This is the right one of two side members of a robot's hindfoot, lying 30.5 to 38 mm from the leg's middle. Origin at the ankle axis, x forward, z up.

- Flanged bushes, 10 mm body and 15 mm flange, 7.5 mm long: at the ankle, flange flush outside, and at the arch axis (24, −64), flange 0.4 mm proud.
- Cross block: four M2.5 screws on a 6 mm square at (0, −50), dowels of 2 mm at z = −44 and −56.
- The heel line runs back from the arch axis, falling 26°. On it: a second block at 27 mm, same screws, and a 14 mm roll at 46 mm.
- Tie plates, each with two M2.5 screws 6.4 mm apart, on the heel's edges, 14.5 mm off that line: above at 38 mm, below at 24 mm.
- Pins: 6 mm at (22, −39); 4 mm, 11 mm from the arch axis, 28° above forward.
- Sensor bracket: M2.5 at (±3.5, −31).

Bending between ankle and block: 16.6 N m. Four a year.

Ankle, arch and heel must keep their places under load, so I make one plate of the whole member, 7.5 mm thick, the full room given.

The narrowest place is the 14 mm neck under the ankle's 44 mm disc. With the bracket's two threads through it, its section modulus is about 177 mm³, and 16.6 N m gives 94 MPa. That rules out ABS and suits 6061-T6. The neck blends into the disc with a 6 mm radius, and widens to 18 mm at the cross block.

The heel link is 29 mm wide, which puts its edges where the tie plates lie. A lug of 6 mm radius carries the forward pin.

The outline is laser-cut. The mill then faces the plate and makes the bush seats, with recesses 1 mm deep at the ankle and 0.6 mm at the arch, which set the flanges as asked. Dowel holes are reamed to 2.02 mm, a slip fit, since aluminium won't give as the dowels enter. The cheek is painted with its fits masked. The disc also has a ring of twelve 2 mm holes.

The part in build123d (millimetres):

```python
"""Foot cheek right."""

import math
from functools import cache
from build123d import *

ARCH_X, ARCH_Z = 24, -64        # arch axis from the ankle
MID_SLOPE = 32
HEEL_SLOPE = 26
PITCH = {2: 0.4, 2.5: 0.45, 3: 0.5, 4: 0.7, 6: 0.75, 10: 1, 16: 1}
CLEAR = {2: 2.4, 2.5: 2.9, 3: 3.4, 4: 4.5}
GROUP = 6                       # side of the square on which four screws stand
DOWEL_AT = 6
DOWEL_SLIP_D = 2.02             # the dowels are tight in the block, and a slip fit in the light-alloy cheeks, which don't give as ABS does
LEAD_IN = 0.4
END_PLAY = 0.1                  # along a joint's axis, at each side
BUSH_D = 10
DISC_R, RING_R, RING_HOLES = 22, 18, 12
INNER_IN, INNER_OUT = 30.5, 38
OUTER_IN = 38.5
NECK_W = 14
NECK_BLEND = 6
BLOCK_R = 50
SMALL_HOLE = 2
FOOT_BUSH_L = 7.5
FOOT_FLANGE_T = 1
FOOT_SEAT_D = 15.5
SIDE_W = 29
FOOT_RING_R = 11
STOP_PIN_D = 4
ARCH_PIN_ANGLE = 60
HEEL_L = 55
HEEL_ROLL_AT = 46
HEEL_TIES_AT = (38, 24)
HEEL_ROLL_D = 14
FOOT_BLOCK_AT = 27
COLLAR_W, COLLAR_FROM = 18, 41
GUIDE_X = 22
GUIDE_Z = -39
GUIDE_END_D = 6
GUIDE_LUG_R = 6
TIE_HOLES_X = 3.2
TIE_THREAD = 7
CHEEK_MID = (INNER_IN + INNER_OUT) / 2
BRACKET_SCREWS = (3.5, -31)
DOWN = (Align.CENTER, Align.CENTER, Align.MAX)


def level(z):
    return Plane.XY.offset(z)


def square(x=0, y=0, side=GROUP):
    return [(x + i * side / 2, y + k * side / 2) for i in (-1, 1) for k in (-1, 1)]


def dowels(y=0):
    return [(0, y + s * DOWEL_AT) for s in (-1, 1)]


def polar(r, angle, x=0, y=0):
    return x + r * math.cos(math.radians(angle)), y + r * math.sin(math.radians(angle))


def ring(r, x=0, y=0):
    return [polar(r, k * 360 / RING_HOLES, x, y) for k in range(RING_HOLES)]


def along(angle, spots, x=0, y=0):
    """Spots given along and across a line that leaves (x, y) at that angle."""
    return [polar(v, angle + 90, *polar(u, angle, x, y)) for u, v in spots]


def bores(plane, spots, d, depth):
    """Round holes from a face inward."""
    with BuildSketch(plane) as holes:
        with Locations(*spots):
            Circle(d / 2)
    extrude(holes.sketch, amount=-depth, dir=plane.z_dir, mode=Mode.SUBTRACT)


def tapped(plane, spots, d, depth):
    """Blind threads, and the tap drill's run-on."""
    bores(plane, spots, d, depth)
    bores(plane, spots, d - PITCH[d], depth + 2 * PITCH[d])


def seat(z, spot, d, depth, way=1):
    """A bore with its lead-in, from the face at z; way -1 from underneath."""
    with Locations(Pos(*spot, z) * Rot(90 - 90 * way, 0, 0)):
        Cylinder(d / 2, depth, align=DOWN, mode=Mode.SUBTRACT)
        Cone(d / 2, d / 2 + LEAD_IN, LEAD_IN, align=DOWN, mode=Mode.SUBTRACT)


def both_sides(*corners, mode=Mode.ADD):
    """An outline that is symmetric about Y, from its right half: (width, y), rising."""
    Polygon(*[(w / 2, y) for w, y in corners], *[(-w / 2, y) for w, y in corners[::-1]], align=None, mode=mode)


def on_circle(sketch, r, x=0, y=0):
    """The corners where a neck leaves a disc."""
    return [v for v in sketch.vertices() if abs(math.hypot(v.X - x, v.Y - y) - r) < 0.01 and v.Y < y - 1]


HEEL_ANGLE = 180 + HEEL_SLOPE
HEEL_ROLL = polar(HEEL_ROLL_AT, HEEL_ANGLE, ARCH_X, ARCH_Z)
ARCH_PIN = polar(FOOT_RING_R, ARCH_PIN_ANGLE - MID_SLOPE, ARCH_X, ARCH_Z)
ANKLE_FLANGE, FOOT_FLANGE = INNER_OUT, OUTER_IN - END_PLAY  # the outer faces of the bushes' flanges
BRACKET_HOLES = [(s * BRACKET_SCREWS[0], BRACKET_SCREWS[1]) for s in (-1, 1)]
CHEEK_SCREWS = square(0, -BLOCK_R) + along(HEEL_ANGLE, square(FOOT_BLOCK_AT), ARCH_X, ARCH_Z)
HEEL_TIE_THREADS = [(spot, HEEL_ANGLE + s * 90) for s, at in zip((-1, 1), HEEL_TIES_AT)
                    for spot in along(HEEL_ANGLE, [(at + k * TIE_HOLES_X, s * SIDE_W / 2) for k in (-1, 1)], ARCH_X, ARCH_Z)]


def bush_seat(spot, flange):
    bores(level(INNER_OUT), [spot], FOOT_SEAT_D, INNER_OUT - flange + FOOT_FLANGE_T)
    seat(flange - FOOT_FLANGE_T, spot, BUSH_D, FOOT_BUSH_L)


def edge_threads(threads):
    for spot, angle in threads:
        tapped(Plane((*spot, CHEEK_MID), z_dir=(*polar(1, angle), 0)), [(0, 0)], 2.5, TIE_THREAD)


def foot_cheek():
    """Ankle disc, neck and heel link in one, of light alloy, since its neck and its twin's pass the ankle's whole torque.
    X is forward, Y is up (the brief's z), and Z is outward from the leg's middle."""
    arch, guide = (ARCH_X, ARCH_Z), (GUIDE_X, GUIDE_Z)
    with BuildPart() as cheek:
        with BuildSketch(level(INNER_IN)) as outline:
            Circle(DISC_R)
            both_sides((COLLAR_W, ARCH_Z - 6), (COLLAR_W, -COLLAR_FROM), (NECK_W, 2 - COLLAR_FROM), (NECK_W, 0))
            fillet(on_circle(outline, DISC_R), NECK_BLEND)
            with Locations(polar(HEEL_L / 2, HEEL_ANGLE, *arch)):
                RectangleRounded(HEEL_L, SIDE_W, 1.5, rotation=HEEL_ANGLE)
            with Locations(arch):
                Circle(SIDE_W / 2)
            Polygon((0, ARCH_Z), (GUIDE_X, ARCH_Z), (GUIDE_X, GUIDE_Z + GUIDE_LUG_R), (0, GUIDE_Z + GUIDE_LUG_R), align=None)
            with Locations(guide):
                Circle(GUIDE_LUG_R)
            fillet([v for v in outline.vertices() if abs(v.X - NECK_W / 2) < 0.01 and abs(v.Y - GUIDE_Z - GUIDE_LUG_R) < 0.01], NECK_BLEND / 2)
        extrude(amount=INNER_OUT - INNER_IN)
        top, deep = level(INNER_OUT), INNER_OUT - INNER_IN
        for spots, d in ((ring(RING_R), SMALL_HOLE), (BRACKET_HOLES, 2.5), (CHEEK_SCREWS, CLEAR[2.5]), (dowels(-BLOCK_R), DOWEL_SLIP_D),
                         ([ARCH_PIN], STOP_PIN_D), ([guide], GUIDE_END_D), ([HEEL_ROLL], HEEL_ROLL_D)):
            bores(top, spots, d, deep)
        edge_threads(HEEL_TIE_THREADS)
        bush_seat((0, 0), ANKLE_FLANGE)
        bush_seat(arch, FOOT_FLANGE)
    return cheek.part


@cache
def make_foot_cheek_right():
    return foot_cheek()


result = make_foot_cheek_right()
```
